Floor and lower front of a benchtop plasma instrument's chamber cabinet, 356 mm wide and 378 mm deep. Measure x from the latch side, y from the rear, z from the underside.

- The 1.2 mm stainless 304 cover ends at z = 100 on the latch side and front. On the hinge side it reaches z = 0, with its inner face at x = 354.8.
- Front opening: above z = 94.5, from x = 53.5 to 302.5.
- M4 positions:
  - chamber flange, behind the front: x 105 and 251, z 87
  - chamber legs, screwed from below: x 45.5 and 310.5, y 88
  - matching box, on upright studs: x 83.5 and 272.5, y 51.8 and 365.8
  - earth stud: x 330, y 55
  - feet: x 25 and 331, y 30 and 348
  - removable rear panel (x, z): (10, 41), (41, 10), (315, 10)
- Six feet, four of them here, carry 50.3 kg.
- Visible outside; joints must conduct.
- 150 a year.

This part carries the chamber, the matching box and four feet, and closes the cabinet below its cover. I laser-cut and fold it from 1.2 mm brushed 304. That welds to the cover's steel, and it needs no paint, which would insulate the joints.

The latch side and the front rise 100 mm and butt against the cover's edges. The front apron runs the full 356 mm, so it also covers the edges of both sides. If the latch side ended where its bend to the floor does, at y = 375.6, it would stop 1.2 mm short of the apron's back and leave a slit 97 mm high down the visible corner. Above the corner's relief it therefore runs 0.95 mm further forward, to y = 376.55, which leaves a 0.25 mm seam to weld. The cover's hinge side ends at y = 375.6 too, so I ask its designer for the same 0.95 mm below z = 100. Without it, that corner keeps its 1.2 mm slit. A notch 249 mm wide and 5.5 mm deep completes the front opening. On the hinge side a 13 mm flange stands just inside the cover, as a lap for spot welds.

The rear edges have 19 mm flanges. Their 5.4 mm holes take clinch nuts, so the panel comes off from outside. The feet get the same nuts. Holes of 4 mm take clinch studs, and the chamber's screws pass through 4.5 mm holes.

CAD program (build123d, mm):

```python
"""Chamber base. z = 0 is the bench under the feet, 13 below this part's underside."""

import math
from build123d import *

SHEET = 1.2  # brushed 304; every sheet is bent at an inside radius of its thickness
BEND = 2 * SHEET  # outside radius
RELIEF = 3  # from a box's corner to where a flange starts
SEAM = 0.25  # between edges that meet
FLANGE = 19
BOTTOM, TOP = 13, 413
MIDDLE = (BOTTOM + TOP) / 2
BAY_W, BAY_D = 356, 378  # chamber bay
WIDTH, CONTROL_D = 574, 346  # outer side and front of the control bay
APRON_TOP = 113
FRONT_OPENING = 249
LAP = 13  # spot-welded flanges
SCREW_EDGE, SCREW_CORNER = 10, 41  # panel screws, from the edge and from the corner
FEET = [(x, y) for x in (25, BAY_W - 25) for y in (30, BAY_D - 30)] + [(WIDTH - 25, y) for y in (30, CONTROL_D - 30)]
CLEAR = {2.5: 2.9, 3: 3.4, 3.5: 3.9, 4: 4.5, 5: 5.5, 6: 6.6}
CLINCH = {3: (4.2, 6.3, 1.5), 4: (5.4, 7.9, 2)}  # shank, body, height; what is clinched into 304 is of the hardened kind
AXIS_X, AXIS_Z = BAY_W / 2, 232
ROOM, ROOM_D = 229, 305
WALL = 5
OUTER = ROOM / 2 + WALL
FLANGE_T = 6
FLANGE_Y = BAY_D - SHEET  # back of the front sheet, where the chamber's flange lies
ROOM_FRONT = FLANGE_Y - FLANGE_T
ROOM_BACK = ROOM_FRONT - ROOM_D
BACK_Y = ROOM_BACK - WALL
FLANGE_SCREWS = [spot for a in (-73, 73) for b in (-132, 132) for spot in ((a, b), (b, a))]
LEG_Y = 88
LEG_SCREW_X = OUTER + 13
BAY_EARTH = (330, 55)
MATCH_W = 212
MATCH_D = 296
TAB_W = 15
TAB_STUD = 9
TAB_X = MATCH_W / 2 - 4 - TAB_W / 2
PX = (1, 0, 0)
PY = (0, 1, 0)
PZ = (0, 0, 1)
CUT = Mode.SUBTRACT
ORIGIN = [(0, 0)]
LEG_SCREWS = [(AXIS_X + s * LEG_SCREW_X, LEG_Y) for s in (1, -1)]
BASE_STUDS = [(s * TAB_X, y) for y in (MATCH_D + TAB_STUD, -TAB_STUD) for s in (-1, 1)]  # front, rear


def circles(d, spots=ORIGIN):
    with BuildSketch(mode=Mode.PRIVATE) as sketch:
        with Locations(*spots):
            Circle(d / 2)
    return sketch.sketch


def oblong(w, h, r=0, spots=ORIGIN):
    with BuildSketch(mode=Mode.PRIVATE) as sketch:
        with Locations(*spots):
            RectangleRounded(w, h, r) if r else Rectangle(w, h)
    return sketch.sketch


def outline(*corners):
    """A polygon; a third number rounds that corner."""
    points = [c[:2] for c in corners]
    if sum(a[0] * b[1] - a[1] * b[0] for a, b in zip(points, points[1:] + points[:1])) < 0:
        points.reverse()
    with BuildSketch(mode=Mode.PRIVATE) as sketch:
        Polygon(*points, align=None)
        for u, v, radius in (c for c in corners if len(c) == 3):
            fillet(sketch.vertices().sort_by_distance((u, v, 0))[0], radius)
    return sketch.sketch


def folded(*path, t=SHEET, r=None):
    """Section of bent sheet. The path runs along the face that is outside at the first bend."""
    r = r or t
    points = [Vector(p) for p in path]
    ways = [(b - a).normalized() for a, b in zip(points, points[1:])]
    side = math.copysign(1, ways[0].cross(ways[1]).Z)
    normals = [Vector(-w.Y, w.X) * side for w in ways]
    near, far = [path[0]], [tuple(points[0] + normals[0] * t)[:2]]
    for k in range(1, len(points) - 1):
        outside = ways[k - 1].cross(ways[k]).Z * side > 0
        across = points[k] + (normals[k - 1] + normals[k]) * (t / (1 + normals[k - 1].dot(normals[k])))
        near.append((*path[k], r + t * outside))
        far.append((across.X, across.Y, r + t * (not outside)))
    return outline(*near, path[-1], tuple(points[-1] + normals[-1] * t)[:2], *far[::-1])


def prism(axis, a, b, sketch, mode=Mode.ADD):
    """Extrudes a sketch from a to b along an axis. It is drawn in y, z for X, in x, z for Y and in x, y for Z."""
    plane, way = {"X": (Plane.YZ.offset(min(a, b)), PX), "Y": (Plane.XZ.offset(-min(a, b)), PY), "Z": (Plane.XY.offset(min(a, b)), PZ)}[axis]
    extrude(plane * sketch, abs(b - a), dir=way, mode=mode)


def block(x0, x1, y0, y1, z0, z1, mode=Mode.ADD):
    prism("Z", z0, z1, outline((x0, y0), (x1, y0), (x1, y1), (x0, y1)), mode)


def holes(axis, a, b, d, spots=ORIGIN):
    prism(axis, a, b, circles(d, spots), CUT)


def panel_screws(width):
    """Ten screws round a panel that is as high as the cabinet."""
    sides = [(u, z) for u in (SCREW_EDGE, width - SCREW_EDGE) for z in (BOTTOM + SCREW_CORNER, MIDDLE, TOP - SCREW_CORNER)]
    return sides + [(u, z) for u in (SCREW_CORNER, width - SCREW_CORNER) for z in (BOTTOM + SCREW_EDGE, TOP - SCREW_EDGE)]


edge = BAY_W - SHEET
with BuildPart() as base:
    prism("Y", BEND, BAY_D - BEND, folded((0, APRON_TOP), (0, BOTTOM), (edge - BEND, BOTTOM)))
    prism("Y", RELIEF + 1, BAY_D - RELIEF - 1, folded((edge - 9, BOTTOM), (edge, BOTTOM), (edge, BOTTOM + LAP)))
    prism("X", RELIEF, edge - RELIEF, folded((BAY_D - 9, BOTTOM), (BAY_D, BOTTOM), (BAY_D, APRON_TOP)))
    block(0, BAY_W, FLANGE_Y, BAY_D, BOTTOM + RELIEF, APRON_TOP)  # the apron spans both sides' edges
    block(0, SHEET, BAY_D - 9, FLANGE_Y - SEAM, BOTTOM + RELIEF, APRON_TOP)  # the latch side runs on past its bend, to a seam behind the apron
    prism("Y", FLANGE_Y, BAY_D, oblong(FRONT_OPENING, FRONT_OPENING, 0, [(AXIS_X, AXIS_Z)]), CUT)
    prism("X", FLANGE + SEAM, BAY_W - FLANGE - SEAM, folded((9, BOTTOM), (0, BOTTOM), (0, BOTTOM + FLANGE)))
    prism("Z", BOTTOM + RELIEF, APRON_TOP, folded((0, 9), (0, 0), (FLANGE, 0)))
    holes("Y", FLANGE_Y, BAY_D, CLEAR[4], [(AXIS_X + x, AXIS_Z + z) for x, z in FLANGE_SCREWS])
    holes("Y", 0, SHEET, CLINCH[4][0], panel_screws(BAY_W))
    floor = ("Z", BOTTOM, BOTTOM + SHEET)
    holes(*floor, CLINCH[4][0], FEET[:4])
    holes(*floor, CLEAR[4], LEG_SCREWS)
    holes(*floor, 4, [(AXIS_X + x, BACK_Y + y) for x, y in BASE_STUDS] + [BAY_EARTH])

result = base.part
```
